Shoulder and wrist of a toy robot arm each swing on two short pins, pushed in from the sides by the child who builds it, without tools. One pin must serve both joints, 200,000 a year. Measured inward from under its head, the outer part begins at 0.2 mm and has a hole of 7.5 mm or a little more; the inner part begins at 5 mm in the shoulder and 6 mm in the wrist, has a 6.3 mm hole and ends at 9.8 mm. The pin must not come out of the inner part, and the outer part turns on it. The worst load is about 30 N across a shoulder pin, with the water at 3 bar. At the wrist the head lies in an 11.5 mm recess, and the two pins face each other, so neither may reach deeper than 13 mm.

A snap pin needs no screw and no second piece, and ABS is springy enough for its legs. It is injection moulded, split along the shank, and a slide cores the head to keep it from sinking.

The shank has two diameters. A 7.2 mm journal, 4.7 mm long, is the bearing for the outer part: 30 / (7.2 × 4.5) = 0.9 MPa. A 6 mm shank then passes through the inner hole with 0.3 mm of play. A 3 mm slit splits it into two legs, each 1.5 mm thick. The barbs stand 0.4 mm a side beyond the hole and lock at 10 mm, 0.2 mm behind the inner part. Over 8 mm of leg, that closing strains them by less than 2 %.

The tip ends at 12.6 mm, so two pins clear each other in the wrist. The head is 10.5 mm across and 4 mm thick.

The model, in CadQuery:

```python
"""Pivot pin. A snap pin for shoulder and wrist; z = 0 is under its head."""

import math
import cadquery as cq

DRAFT = 0.7
PIN_HEAD_D = 10.5
PIN_HEAD_T = 4
PIN_D, PIN_GRIP, JOURNAL_D, JOURNAL_LENGTH = 6, 10, 7.2, 4.7


def turned(*profile):
    """A solid of revolution about z, from corners (r, z)."""
    return cq.Workplane("XZ").polyline(profile).close().revolve(360, (0, 0, 0), (0, 1, 0))


def snap_shank(d, grip, journal_d, journal_length):
    """A slit shank that hangs from z = 0, with two barbs beyond its grip; it starts with a thicker journal."""
    r, tip = d / 2, -grip - 2.6
    slit = cq.Workplane("XY", origin=(0, 0, -2)).rect(2 * d, 2 * r - 3).extrude(tip - 1 + 2)
    shank = turned(
        (0, 0.5),
        (journal_d / 2, 0.5),
        (journal_d / 2, 0.3 - journal_length),
        (r, -journal_length),
        (r, -grip - 1.4),
        (r - 0.5, tip),
        (0, tip),
    )
    barbs = turned(
        (0, -grip), (r + 0.55, -grip), (r + 0.55, -grip - 0.6), (r - 0.5, tip), (0, tip)
    ).intersect(cq.Workplane("XY").rect(1.4 * r, 2 * d).extrude(tip))
    return shank.union(barbs).cut(slit)


def pin_core():
    r, length = 3.2 / 2, PIN_HEAD_T + 1 + 0.6
    return cq.Workplane(
        obj=cq.Solid.makeCone(
            r,
            r - length * math.tan(math.radians(DRAFT)),
            length,
            cq.Vector(0, 0, PIN_HEAD_T + 1),
            cq.Vector(0, 0, -1),
        )
    )


head_profile = (
    cq.Sketch()
    .polygon(
        [
            (0, -0.07),
            (PIN_HEAD_D / 2, 0),
            (PIN_HEAD_D / 2, PIN_HEAD_T - 0.2),
            (0, PIN_HEAD_T),
            (0, -0.07),
        ]
    )
    .vertices(">(1,1,0)")
    .fillet(1.2)
)
head = cq.Workplane("XZ").placeSketch(head_profile).revolve(360, (0, 0, 0), (0, 1, 0))

result = head.union(snap_shank(PIN_D, PIN_GRIP, JOURNAL_D, JOURNAL_LENGTH)).cut(pin_core())
```
